Under the hollow link of a labelling machine's arm runs a cable that must stay straight and close to the link while the arm swings. This piece holds and covers it.

Datum: the middle of a 16 mm grommet hole in the link's flat underside, x along the link.
- The main cable is 11 mm thick, runs along x, and has its axis 9.5 mm below the underside.
- A 3 mm sensor lead comes out of the grommet and joins the main cable here.
- The grommet's rim is 18 mm across and stands 2 mm out of the underside.
- The link's wall is 4 mm thick, with M4 threads through it at (-24, 12) and (24, -12). Screws must not reach far inside, where a belt runs.
- Hands and sleeves may brush past, so no sharp edges.
- 100 a year.

This is a small block with a groove, a relief and two deep screw holes, and it carries little load. At 100 a year I print it in nylon powder, which needs no mould and no supports in the groove.

The block is 72 x 38 x 28 mm. Its groove is 11 mm wide, open at the top and round at the bottom, and runs the full length. At 15 mm deep it takes the 11 mm cable with the 3 mm lead lying above it, and puts the cable's axis at 9.5 mm. A relief 20 mm wide and 3 mm deep clears the grommet's rim. Under the rim only 2 mm is left above the cable's crown, so there the lead must lie to one side, against the groove's wall, where it passes the rim by about 0.25 mm.

The screw heads sink 20 mm into 8 mm counterbores. That leaves 8 mm under each head, so an M4 x 12 screw just fills the link's 4 mm wall and stays clear of the belt. Between groove and counterbore 2.5 mm of nylon remains. The lower edges are rounded by 2 mm for hands and sleeves. At 5 mm the counterbores would cut 2 mm into the rounding and leave sharp mouths. At 2 mm there is 1 mm of flat beside each mouth, enough to round the mouths by 0.8 mm. The groove's edges at both ends are rounded by 2 mm, because the moving cable would rub on square ones where it leaves them.

CAD program (CadQuery, mm):

```python
"""Cable cover."""

import cadquery as cq

CLEARANCE = {2.5: 2.9, 3: 3.4, 4: 4.5, 5: 5.5, 6: 6.6, 8: 9, 10: 11}  # ISO 273, medium
CAP_HEAD = {2.5: 4.5, 3: 5.5, 4: 7, 5: 8.5, 6: 10, 8: 13, 10: 16}  # ISO 4762
SADDLE_COVER_SIZE = (72, 38, 28)  # the cable cover under the link
SADDLE_COVER_SCREWS = [(side * 24, -side * 12) for side in (-1, 1)]
GROMMET_HOLE = 16

length, width, height = SADDLE_COVER_SIZE
cover = (
    cq.Workplane("XY")
    .rect(length, width)
    .extrude(-height)
    .edges("|Z")
    .fillet(6)
    .faces("<Z")
    .edges()
    .fillet(2)  # leaves the counterbores' mouths on the flat
)

# the arm cable lies in this channel
channel = cq.Workplane("YZ").slot2D(30, 11, 90).extrude(length, both=True)
cover = cover.cut(channel)
cover = (
    cover.edges()
    .filter(lambda e: abs(e.Center().x) > length / 2 - 0.1 and abs(e.Center().y) < 6 and e.Center().z > -16)
    .fillet(2)  # the moving cable leaves the groove over these edges
)

grommet = cq.Workplane("XY").circle((GROMMET_HOLE + 4) / 2).extrude(-3)
screws = cq.Workplane("XY").pushPoints(SADDLE_COVER_SCREWS).circle(CLEARANCE[4] / 2).extrude(-height)
heads = (
    cq.Workplane("XY", origin=(0, 0, -height))
    .pushPoints(SADDLE_COVER_SCREWS)
    .circle((CAP_HEAD[4] + 1) / 2)
    .extrude(height - 8)
)
cover = cover.cut(grommet).cut(screws).cut(heads)
cover = (
    cover.faces("<Z")
    .edges("%CIRCLE")
    .filter(lambda e: abs(e.Center().x) < length / 2 - 6)
    .fillet(0.8)  # for hands and sleeves
)

result = cover
```
